- A pale trim line round the front of a kiosk's door. It covers the edge of the face and takes light knocks.
- Door face: flat coated steel, 1,050 mm wide and 1,900 mm high, with corners of 90 mm radius. The trim follows this outline exactly.
- Free margin: the nearest fitting on the face lies 47 mm inside the outline.
- The face must show no screws, and there is no access from behind.
- Load: none beyond bumps from bags and cleaning cloths.
- Indoors, wiped daily. Any joint should be out of sight.
- Volume: 200 a year, with no money for a dedicated tool.

Cutting this hoop from sheet would use up a 1,050 × 1,900 mm blank for a narrow line. A bar of about 5.7 m bent to shape wastes almost nothing and needs no special tool.

I use aluminium flat bar, 10 × 3 mm, lying flat on the door. It is bent on edge at the four corners. At a mean radius of 85 mm the outer fibre stretches by 5 / 85 = 6%, so the bar is bent while soft and aged afterwards.

The 10 mm width stays well within the 47 mm margin. At 3 mm thick it stands proud enough to meet a bump before the painted edge does.

The two ends meet in the middle of the lower edge with a 0.5 mm gap, where nobody looks. The back is flat and has no holes, so the rim can be bonded to the face after coating.

The part in CadQuery (millimetres):

```python
"""Front rim."""

import cadquery as cq

WIDTH = 1050
HEIGHT = 1950
FLOOR = 50
CORNER = 90
RIM = 10
FRONT_RIM = 3


def rounded(size, radius, t):
    return cq.Workplane("XY").rect(*size).extrude(t).edges("|Z").fillet(radius)


def grown(size, by):
    return size[0] + 2 * by, size[1] + 2 * by


def frame_of(size, width, t, radius):
    return rounded(size, radius, t).cut(
        rounded(grown(size, -width), max(radius - width, 1), t)
    )


height = HEIGHT - FLOOR
t = FRONT_RIM

hoop = frame_of((WIDTH, height), RIM, t, CORNER)
# the bar's ends meet underneath
hoop = hoop.cut(
    cq.Workplane("XY")
    .center(0, (RIM - height) / 2)
    .rect(0.5, RIM)
    .extrude(t)
)

result = hoop
```
